A user opens the glass door of a desktop 3D printer with one or two fingertips behind this handle, pulling with up to 20 N. The glass is 3 mm thick and has two 4.5 mm holes, 11 mm apart on a level line, the outer one 15.3 mm from the door's free edge; past that edge a side panel lies flush with the glass. Two 2.9 mm tapping screws come through from behind and stand 7.5 mm out of the glass, each through a nylon washer 7 mm across and 0.5 mm thick that keeps the handle off it. The yearly number is 300,000.

Fingers need a gap, and the holes are near the door's edge, so the handle is a plate that stands 7 mm off the glass and reaches 13 mm past the edge. It is 45 x 15 x 3 mm with round ends.

The free end is 25 mm long. At its tip, 20 N gives 20 x 25 / 22.5 = 22 MPa in the plate, and zinc bends by 0.04 mm. The same plate in ABS would give more than 1 mm and feel loose.

Two 7 mm bosses stand on the washers, joined by a 2.4 mm rib. Pulling at the tip loads the nearer screw with 20 x 39.5 / 11 = 72 N, so the screws get 7 mm of thread in the metal. Their holes are cast with a taper and stop inside the plate, so the front stays closed. The bosses have 2 degrees of draft, the front edge is rounded by 0.6 mm, and the casting is tumbled and painted.

CAD program (CadQuery, mm):

```python
"""Door handle. z = 0 lies on the glass."""

import cadquery as cq

HANDLE_PAD = 0.5
HANDLE_L = 45
HANDLE_W = 15
HANDLE_HOLES = [(-17, 0), (-6, 0)]

grip = (
    cq.Workplane("XY", origin=(0, 0, 7))
    .slot2D(HANDLE_L, HANDLE_W)
    .extrude(3, taper=2)
    .faces(">Z")
    .edges()
    .fillet(0.6)
)

underside = cq.Workplane("XY", origin=(0, 0, 7)).workplane(invert=True)
bosses = underside.pushPoints(HANDLE_HOLES).circle(7 / 2).extrude(7 - HANDLE_PAD, taper=2)
rib = (
    underside.center((HANDLE_HOLES[0][0] + HANDLE_HOLES[1][0]) / 2, 0)
    .rect(HANDLE_HOLES[1][0] - HANDLE_HOLES[0][0], 2.4)
    .extrude(7 - HANDLE_PAD, taper=2)
)

holes = (
    cq.Workplane("XY", origin=(0, 0, HANDLE_PAD))
    .pushPoints(HANDLE_HOLES)
    .circle(2.6 / 2)
    .extrude(8.2 - HANDLE_PAD, taper=1.8)
)

result = grip.union(bosses).union(rib).cut(holes)
```
